A swinging arm carries a sample-plate tray out of a lab instrument and back, through 90°, then sinks to set the plate down. Datum: shaft axis; x along the arm, y to its left seen from above.

- A splined nut drives it: 22 mm body through the arm, 42 mm flange on top, four M4 clearance holes on a 32 mm circle at 45° to x.
- The tray's tab, 44 mm wide, lies under the arm from x = 80 outward. Users must be able to unscrew it while the tray is out. Points with x + y above 85 mm are then outside the case.
- With the arm down, a heated lid comes below its top face, as near as x = 123.
- A fixed 20 mm post, 46.5 mm from the shaft, stands 45° from the arm when it is in and 45° from its tail when out. The arm must hit it 1.5° past each end. Torque 2 N·m.
- A 14 mm peg pushes down at x = 65 with 31 N.
- 400 a year.

The post decides the width. At 1.5° of overrun it is 46.5 x sin 43.5° = 32 mm from the arm's centre line. Less its 10 mm radius, that leaves 22 mm, so the arm is 44 mm wide, which also carries the 42 mm flange.

Contact is 34 mm along the edge, on the front part at one end of the swing and on the tail at the other. So the tail extends 39 mm behind the shaft; its 4 mm corners leave 35 mm of straight edge. The blow at stall is 2 N·m / 0.034 m = 59 N.

The front ends at x = 117, 6 mm short of the lid.

The tray's screw holes are at (110, ±13), (98, 0) and (86, 12). The pattern looks lopsided because a hole at (86, -12) would still be inside the case.

At 8 mm thick, the section beside the 22.2 mm bore sees 31 N x 65 mm / 232 mm³ = 9 MPa, little for aluminium. It is milled from plate, with M4 threads for the nut, and anodised black.

The part in FreeCAD (millimetres):

```python
"""Arm."""

import math
import FreeCAD as App
import Part
from FreeCAD import Vector


def polar(radius, angle):
    return radius * math.cos(math.radians(angle)), radius * math.sin(math.radians(angle))


PLATE_T = 8
ARM_W = 44
CLEAR = {3: 3.4, 4: 4.5, 5: 5.5, 6: 6.6}
SPLINE_HOLES = [polar(16, a) for a in (45, 135, 225, 315)]
HOLDER_HOLES = [(110, -13), (110, 13), (98, 0), (86, 12)]  # all clear of the case when the tray is out
HERE = [(0, 0)]


def holes(d, points=HERE):
    return [Part.makeCylinder(d / 2, PLATE_T + 2, Vector(x, y, -1)) for x, y in points]


plate = Part.makeBox(156, ARM_W, PLATE_T, Vector(39 - 156 / 2, -ARM_W / 2, 0))
corners = [e for e in plate.Edges if e.BoundBox.ZLength > PLATE_T / 2]
plate = plate.makeFillet(4, corners)

result = plate.cut(holes(22.2) + holes(4, SPLINE_HOLES) + holes(CLEAR[4], HOLDER_HOLES))
Part.show(result)
```
